Wedge belts drive the worm reducer of a wafer polisher. This part screens them from the motor's side and carries their 3.3 kg cover. Measure x from the end faces of motor and reducer toward the pulleys, y from the worm's axis toward the motor, z from the floor plate.

- Pulleys begin at x = 22.5 mm.
- Worm shaft: 28 mm, at z = 453.6 mm.
- Motor shaft: 28 mm, at y = 321, z = 124.7 mm; it slides 50 mm each way along y.
- Keys of both shafts: 8 mm wide, 3 mm proud of the shaft, from x = 5 to 55 mm.
- The reducer hangs from the frame's deck, as the rib below does; the motor stands on the floor plate.
- The motor's base ends at x = −8 mm.
- Floor: M8 threads at x = 33, y = 270 and 405 mm.
- Frame rib: a face at y = 92.9 mm, toward the motor, with an M8 thread at x = 33, z = 681 mm.
- Cover: two M6 pillars on the line from worm to motor, 160 and 320 mm from the worm. Its rim runs 110 mm from this line on both sides, and rounds both shafts at the same radius.
- Yearly quantity: 40.

Only 22.5 mm lies between the casings and the pulleys, so the part must be a thin upright wall. I laser-cut it from 3.04 mm steel DC01, fold it at foot and arm, and powder coat it yellow as a guard. The sheet stands 10 mm from the casings and 9 mm from the pulleys.

The foot, 36 mm wide, turns toward the pulleys, away from the motor's base. A narrow arm rises to the rib and steadies the top. Its hole is a 15 × 9 mm upright slot, which takes up 3 mm of height error each way in the welded frame.

The worm shaft passes a 50 mm hole. A 40 mm hole would clear the shaft by 6 mm all round, but the corners of its key turn at a radius of 17.5 mm and would leave only 2.5 mm. The reducer hangs from the deck with the rib, so at 3 mm of height error the key would strike the sheet by 0.5 mm. With 50 mm, 4.5 mm remain at that error. The motor's slot is 140 mm long: 100 mm of slide, the 28 mm shaft, and 6 mm at each end, of which the key leaves 2.5 mm. That is enough, as motor and sheet stand on the same floor plate.

Two 6.6 mm holes take the screws of the cover's pillars. Along the lower run the sheet ends up to 8 mm inside the cover's rim, which leaves a narrow slit.

The part in build123d (millimetres):

```python
"""Belt guard back. It stands on the floor plate, and its arm is screwed to the frame's rib.

Here x = 0 is the sheet's face toward the motor, and x runs away from the pulleys. The worm's axis lies at y = 110, and z = 0 is the floor plate's top.
"""

import math
from build123d import *

CLEAR = {3: 3.4, 4: 4.5, 5: 5.5, 6: 6.6, 8: 9, 10: 11, 12: 13.5}
UNDER = 110
SKIN = 1.9
TUBE = 76.2
FLOOR_T = 12.7
WEB_T = 15.88
FLOOR = UNDER + TUBE + FLOOR_T
CROSS_RIB_Y = 195
HOUSING_Z = 750
REDUCER_FLANGE_T = 25
REDUCER_FACE = 72.5
WORM_Y = 110
REDUCER_Z = HOUSING_Z - REDUCER_FLANGE_T - REDUCER_FACE
WEDGE_CENTRES = 459.6
MOTOR_BASE_T = 12.7
MOTOR_SLIDE = 100
MOTOR_H = 112
MOTOR_Z = FLOOR + MOTOR_BASE_T + MOTOR_H
WEDGE_SLOPE = math.degrees(math.asin((REDUCER_Z - MOTOR_Z) / WEDGE_CENTRES))
MOTOR_Y = WORM_Y + WEDGE_CENTRES * math.cos(math.radians(WEDGE_SLOPE))
BELT_BACK_X = -160
BELT_BACK_T = 3.04
BELT_BACK_FOOT = 36
BELT_COVER_RS = (110, 110)
PILLARS = [(160, 0), (320, 0)]
BELT_FOOT_SCREWS, BELT_ARM_SCREW = [(-183, 380), (-183, 515)], (-183, 880)


def moved(points, x=0, y=0):
    return [(u + x, v + y) for u, v in points]


def level(z):
    return Plane.XY.offset(z)


def across(y):
    """The plane of x and z at this y; it faces the front."""
    return Plane.XZ.offset(-y)


def circles(plane, points, d):
    with BuildSketch(plane) as sketch:
        with Locations(*points):
            Circle(d / 2)
    return sketch.sketch


def slots(plane, points, length, width, angle=0):
    with BuildSketch(plane) as sketch:
        with Locations(*points):
            SlotOverall(length, width, rotation=angle)
    return sketch.sketch


def outline(plane, points):
    """A closed outline through (u, v) or (u, v, corner radius)."""
    corners = [p[:2] for p in points]
    clockwise = sum(a[0] * b[1] - a[1] * b[0] for a, b in zip(corners, corners[1:] + corners[:1])) < 0
    with BuildSketch(plane) as sketch:
        Polygon(*(corners[::-1] if clockwise else corners), align=None)
        for u, v, radius in (p for p in points if len(p) == 3):
            fillet(sketch.vertices().sort_by_distance((u, v, 0))[0], radius)
    return sketch.sketch


def beside(points, gap):
    """The line that runs this far to the left of an open line."""
    normals = [Vector(a[1] - b[1], b[0] - a[0]).normalized() for a, b in zip(points, points[1:])]
    shifts = [(m + n) * (gap / (1 + m.dot(n))) for m, n in zip(normals[:1] + normals, normals + normals[-1:])]
    return [(u + s.X, v + s.Y) for (u, v), s in zip(points, shifts)]


def folded(plane, points, t=SKIN, radius=None):
    """Section of a sheet whose outside turns left through these corners, bent at a radius of one thickness if no other is given."""
    inner, radius = beside(points, t)[::-1], radius or t
    return outline(plane, [points[0], *((*p, radius + t) for p in points[1:-1]), points[-1], inner[0], *((*p, radius) for p in inner[1:-1]), inner[-1]])


CUT = Mode.SUBTRACT
BELT_GUARD = Pos(BELT_BACK_X - BELT_BACK_T, WORM_Y, REDUCER_Z) * Plane.YZ.location * Rot(0, 0, -WEDGE_SLOPE)  # x runs from the worm to the motor

t, rib, arm = BELT_BACK_T, CROSS_RIB_Y + WEB_T / 2, BELT_ARM_SCREW[1]
toe, heel, reach = BELT_FOOT_SCREWS[0][1] - 30, BELT_FOOT_SCREWS[1][1] + 30, BELT_COVER_RS[0] + 5
edge = [(toe, FLOOR + 2 * t), (heel, FLOOR + 2 * t), (heel, MOTOR_Z + 40, 20), (rib + 60, REDUCER_Z + 10, 20), (rib + 60, arm + 20, 5), (rib + 2 * t, arm + 20), (rib + 2 * t, REDUCER_Z + reach, 10),
        (WORM_Y - reach, REDUCER_Z + reach, 100), (WORM_Y - reach, REDUCER_Z - 50, 40), (toe, MOTOR_Z - 62, 20)]
with BuildPart() as back:
    extrude(outline(Plane.YZ, [(y, z - FLOOR, *corner) for y, z, *corner in edge]), -t)
    extrude(folded(across(heel), [(-BELT_BACK_FOOT, 0), (0, 0), (0, 20)], t), heel - toe)
    extrude(folded(level(arm - FLOOR), [(-BELT_BACK_FOOT, rib), (0, rib), (0, rib + 20)], t), 20, both=True)
    extrude(circles(Plane.YZ, [(WORM_Y, REDUCER_Z - FLOOR)], 50), -t, mode=CUT)  # the worm shaft's key turns in it
    extrude(slots(Plane.YZ, [(MOTOR_Y, MOTOR_Z - FLOOR)], MOTOR_SLIDE + 40, 40), -t, mode=CUT)  # the motor slides to tension the belt
    extrude(circles(Plane(Pos(-BELT_BACK_X, 0, -FLOOR) * BELT_GUARD), PILLARS, CLEAR[6]), t, mode=CUT)
    extrude(circles(Plane.XY, moved(BELT_FOOT_SCREWS, -BELT_BACK_X), CLEAR[8]), t, mode=CUT)
    extrude(slots(across(rib), moved([BELT_ARM_SCREW], -BELT_BACK_X, -FLOOR), 15, CLEAR[8], 90), -t, mode=CUT)

result = back.part
```
